Small spacer wanted, 30,000 a year, for a clockwork arbor. The arbor has a 2 mm round front end that steps up to a square, 3.1 mm over its corners. A brass wheel with a 3.2 mm bore turns on that square. Sprung clicks behind the wheel push it forward with under 2 N, and it must stay within reach of them however the arbor floats in its bearings.

Taking the front bearing plate's rear face as zero, the square begins at 4.2 mm and the wheel's front face lies at 4.25 mm. The arbor needs 0.15 mm of freedom at the plate. Another gear's rim passes 3.75 mm from the arbor's axis. The wheel turns on the arbor only while the spring is being wound. Light oil, indoors.

The wheel must follow the arbor, not the frame, so the spacer is fixed to the arbor itself. It is a plain steel sleeve pressed on the 2 mm end until it meets the square's shoulder. The wheel's place then depends on the arbor's own steps, and end play in the bearings does not change it.

Length is 4.05 mm, which fills the space from the square to 0.15 mm short of the plate. The front end thus doubles as the arbor's thrust face.

The bore is 1.97 mm, 0.03 mm under the shaft, and that grip is ample for a 2 N push. The outside is 3.8 mm. It overlaps the wheel's 3.2 mm bore by 0.3 mm all round and stays 1.85 mm clear of the passing gear. Cupping and piercing wire on a header gives this shape directly.

The model, in build123d:

```python
"""Arbor sleeve. Pressed on as far as the arbor's square: it holds the main wheel up to the clicks, whatever the arbor's end play.

Drawn about its own middle, with its axis on Z. BRIDGE_Y is the bearing plate's rear face, the brief's zero: all Y values count from 1.75 mm in front of it."""

from build123d import *

END_PLAY = 0.3
KNURL_GRIP = 0.03  # the bore is so much under the arbor's 2 mm end, and a knurl rolled on that end, where the sleeve sits, adds to the grip
BRIDGE_Y = 1.75
ARBOR_FRONT = 2
SLEEVE_D = 3.8
MAIN_Y = 6
SQUARE_Y = MAIN_Y - 0.05
SLEEVE_LENGTH, SLEEVE_BORE = SQUARE_Y - BRIDGE_Y - END_PLAY / 2, ARBOR_FRONT - KNURL_GRIP

with BuildPart() as sleeve:
    Cylinder(SLEEVE_D / 2, SLEEVE_LENGTH)
    Hole(SLEEVE_BORE / 2)

result = sleeve.part
```
